Along a carrier's sides stand loose stakes, 100 × 70 mm in section, that fence in packing. Each needs a socket on the flat, upright steel side wall, with the stake's 100 mm side along the wall. A separate floor with a 12 mm drain hole closes the socket underneath and bears the stake's weight. Someone may lean on the stake with 1 kN outward, 500 mm above the socket's top. Rain and grit get in, and stakes are pulled out by hand. Eighty-four sockets are made a year.

The wall already gives the fourth side, so a U is enough. It is laser-cut from 6 mm S235 and bent twice, and its two legs end flat on the wall for welding.

Outside it measures 120 × 80 mm, so inside it is 108 × 74 mm. The stake has 4 mm of play at each side and 4 mm in depth, enough to draw it out past grit. A square-edged stake that is pushed outward touches the 6 mm inner bends just before the front.

The socket is 120 mm deep. A push of 1 kN then presses on its upper edge with 1 kN × 620 / 120 = 5.2 kN. If the upper 60 mm of the front bend as a strip fixed at both legs, the stress is about 130 MPa, which S235 bears.

The model, in build123d:

```python
"""Stake pocket."""

from functools import cache
from build123d import *

POCKET_W = 120
POCKET_OUT = 80
POCKET_H = 120
POCKET_T = 6


def span(x0, x1, y0, y1, mode=Mode.ADD):
    """A rectangle between two pairs of edges."""
    with Locations(((x0 + x1) / 2, (y0 + y1) / 2)):
        Rectangle(x1 - x0, y1 - y0, mode=mode)


def channel(width, out, t):
    """The outline of a U of sheet, bent at a radius of its thickness; its legs end on y = 0."""
    with BuildSketch() as outline:
        RectangleRounded(width, 2 * out, 2 * t)
        RectangleRounded(width - 2 * t, 2 * (out - t), t, mode=Mode.SUBTRACT)
        span(-width, width, 0, out, Mode.INTERSECT)
    return outline.sketch


@cache
def make_stake_pocket():
    with BuildPart() as pocket:
        extrude(channel(POCKET_W, POCKET_OUT, POCKET_T), amount=POCKET_H)
    return pocket.part


result = make_stake_pocket()
```
